We need the side wall that closes a sandwich platform between its two steel skins. The skins are 24 mm apart and share one outline, symmetrical about y = 0. One half runs through (0, 0), (0, 117), (153.6, 300), (432, 300), (432, 101), (324, 101) and (324, 0) mm. Its five corners are rounded 20, 25, 30, 30 and 20 mm in that order; the last is an inside corner.

The honeycomb core stops 4.1 mm inside the outline. The wall must stay within the skins' edges, because people lean and knock against them. It carries no load, but it must keep dripping saline out of the core. Cover the whole outline with as few different pieces as you can. We build 150 platforms a year and expect two lengths on each, so 300.

The wall only has to close a gap and resist saline, so a plastic strip will do. ABS, 2 mm thick and 24 mm high, fills the space between the skins and bonds to both.

The outer face lies 2 mm inside the skins' edges, so the steel takes the knocks. The inner face then lies 4 mm in and leaves 0.1 mm to the core.

The tightest outer radius is 18 mm. Bending 2 mm strip round it stretches the outer fibre by 1 / 17 = 6 %, too much for a cold bend to stay put, so the strip is formed hot.

Each piece covers one half of the outline and ends 0.1 mm short of the centreline. The outline is symmetrical and the section plain, so the same piece turned over closes the other half. One bending jig serves all 300.

The two halves stand 2 x 0.1 = 0.2 mm apart at each of their two joints, and left open, so fine a gap lets saline creep into the core. Both joints are therefore filled over their full 24 mm with the adhesive that bonds the strip to the skins. The ends are coated as the halves are set on the lower skin, and any hollow is topped up before the upper skin goes on.

CAD program (CadQuery, mm):

```python
"""Edge band, the half with y above 0. The middle of the short edge, (0, 0) in the brief, lies at x = -254 here."""

import cadquery as cq
from math import pi, radians, tan

CORE_T = 24
PLATE_LEFT, PLATE_RIGHT, PLATE_HALF = -254, 178, 300
SHORT_HALF, DIAGONAL_ANGLE = 117, 50
NOTCH_HALF = 101
NOTCH_X = 70  # floor of the notch for the microscope's frame
PLATE_RADII = (20, 25, 30, 30, 20)  # short edge, diagonal, outer and inner lobe corner, notch
BAND_T, BAND_INSET = 2, 2
SEAM = 0.1  # from each end to the centreline; adhesive fills the joint over its full height


def plate_corners(inset=0):
    """Corners of the far half of the outline, as (x, y, radius)."""
    slope = radians(DIAGONAL_ANGLE)
    diagonal_x = PLATE_LEFT + (PLATE_HALF - SHORT_HALF) / tan(slope)
    corners = [
        (PLATE_LEFT + inset, SHORT_HALF - inset * tan(pi / 4 - slope / 2)),
        (diagonal_x + inset * tan(slope / 2), PLATE_HALF - inset),
        (PLATE_RIGHT - inset, PLATE_HALF - inset),
        (PLATE_RIGHT - inset, NOTCH_HALF + inset),
        (NOTCH_X - inset, NOTCH_HALF + inset),
    ]
    return [(x, y, r - convex * inset) for (x, y), r, convex in zip(corners, PLATE_RADII, (1, 1, 1, 1, -1))]


def plate_outline(inset=0):
    """Far half of the outline, closed along the seam."""
    corners = plate_corners(inset)[::-1]
    start, end = (corners[0][0], SEAM), (corners[-1][0], SEAM)
    outline = cq.Sketch().polygon([start, *[corner[:2] for corner in corners], end, start])
    for x, y, r in corners:
        outline = outline.vertices(cq.selectors.NearestToPointSelector((x, y, 0))).fillet(r).reset()
    return outline


inner = cq.Workplane("XY").placeSketch(plate_outline(BAND_INSET + BAND_T)).extrude(CORE_T)

result = cq.Workplane("XY").placeSketch(plate_outline(BAND_INSET)).extrude(CORE_T).cut(inner)
```
